- First reduction wheel of a small steering servo: it takes the motor's drive and turns the steel pinion that carries it.
- Driver: ten-tooth brass pinion, module 0.15, 20°, profile shift +0.5, 3.15 mm away. Wanted ratio 3.2:1.
- Carrier: a seven-tooth steel pinion, module 0.3, shift +0.55, with its teeth turned down to 2.3 mm across where this wheel sits. The joint must not slip.
- Heights from the deck below: the driver's teeth run past from −0.2 to 1.5 mm, and another wheel sweeps overhead at 1.1 mm.
- Driver torque at stall 4.2 mN·m; wheel speed up to 11,900 rpm, reversing constantly.
- Greased and enclosed.
- In-house hobbing starts at module 0.3.
- 6,000 wheels a year.

The ratio asks for 32 teeth. Module 0.15 is too fine for our hobs, so the wheel is parted from drawn brass rod that already has its teeth. Brass is strong enough here: the tooth force is 4.2 / 0.75 = 5.6 N, which on a tooth 0.7 mm wide gives 5.6 / (0.7 × 0.15) = 53 MPa before form and notch factors.

The 0.7 mm width leaves 0.2 mm to the deck and 0.2 mm to the wheel above. The teeth are shifted in by 0.5 to suit the driver, which makes the tip circle 4.95 mm.

A round press fit this short could slip under constant reversing. The hole is therefore drilled 1.7 mm and broached to the carrier's seven-tooth outline, 0.01 mm tight at the tips. The teeth carry the torque, and the fit keeps the wheel in place. About 1 mm of rim remains between the hole and the tooth roots.

The part in FreeCAD (millimetres):

```python
"""First gear. Z = 0 is the wheel's underside, 0.2 mm above the deck."""

import math

import FreeCAD as App
import Part
from FreeCAD import Vector

STAGES = [(0.15, 10, 32, 0.7), (0.3, 7, 28, 0.8), (0.3, 9, 26, 1.2), (0.3, 9, 26, 2.4), (0.3, 12, 32, 4)]
SHIFTS = [0.5, 0.55, 0.5, 0.5, 0.5]  # pinions are shifted out and wheels in
PRESSURE_ANGLE = 20
BACKLASH = 0.008
STUB_PRESS = 0.01
STUBS = {1: (2.3, 1.7), 2: (2.9, 2.3), 3: (2.9, 2.3), 4: (3.8, 3.2)}  # a pinion's teeth are turned down to key its wheel: their tips, the wheel's drilled hole


def wheel_d(stage):
    module, _, count, _ = STAGES[stage]
    return module * (count + 2 * (1 - SHIFTS[stage]))


def root_d(module, count, shift):
    return module * (count + 2 * (shift - 1.25))


def teeth(module, count, shift, tip_d):
    """The outline of an involute gear, with rounded roots and a tooth on +X."""
    alpha = math.radians(PRESSURE_ANGLE)
    pitch_r, root_r, tip_r = module * count / 2, root_d(module, count, shift) / 2, tip_d / 2
    base_r = pitch_r * math.cos(alpha)
    start_r = math.hypot(base_r, max(pitch_r * math.sin(alpha) - module * (1 - shift) / math.sin(alpha), 0))
    thickness = module * (math.pi / 2 + 2 * shift * math.tan(alpha)) - BACKLASH

    def half(r):
        roll = math.acos(min(base_r / r, 1))
        return thickness / (2 * pitch_r) + math.tan(alpha) - alpha - math.tan(roll) + roll

    def polar(r, angle):
        return Vector(r * math.cos(angle), r * math.sin(angle), 0)

    def flank(side):
        curve = Part.BSplineCurve()
        curve.interpolate([polar(r, side * half(r)) for r in radii])
        return curve.toShape()

    radii = [start_r + (tip_r - start_r) * (k / 4) ** 1.5 for k in range(5)]
    step, foot = 2 * math.pi / count, half(start_r)
    tooth = [
        flank(-1),
        Part.Arc(polar(tip_r, -half(tip_r)), polar(tip_r, 0), polar(tip_r, half(tip_r))).toShape(),
        flank(1),
        Part.Arc(polar(start_r, foot), polar(root_r, step / 2), polar(start_r, step - foot)).toShape(),
    ]
    edges = [edge.rotated(Vector(0, 0, 0), Vector(0, 0, 1), k * 360 / count) for k in range(count) for edge in tooth]
    return Part.Face(Part.Wire(edges))


def stub_hole(k, depth):
    """The broached hole of wheel k: the teeth of its pinion, tight on their turned-down tips."""
    module, count, _, _ = STAGES[k]
    broached = teeth(module, count, SHIFTS[k], STUBS[k][0] - STUB_PRESS).extrude(Vector(0, 0, depth))
    drilled = Part.makeCylinder(STUBS[k][1] / 2, depth)
    return broached.fuse(drilled).removeSplitter()


k = 1

module, _, count, width = STAGES[k - 1]
gear = teeth(module, count, -SHIFTS[k - 1], wheel_d(k - 1)).extrude(Vector(0, 0, width))
gear = gear.cut(stub_hole(k, width))

result = gear
Part.show(result)
```
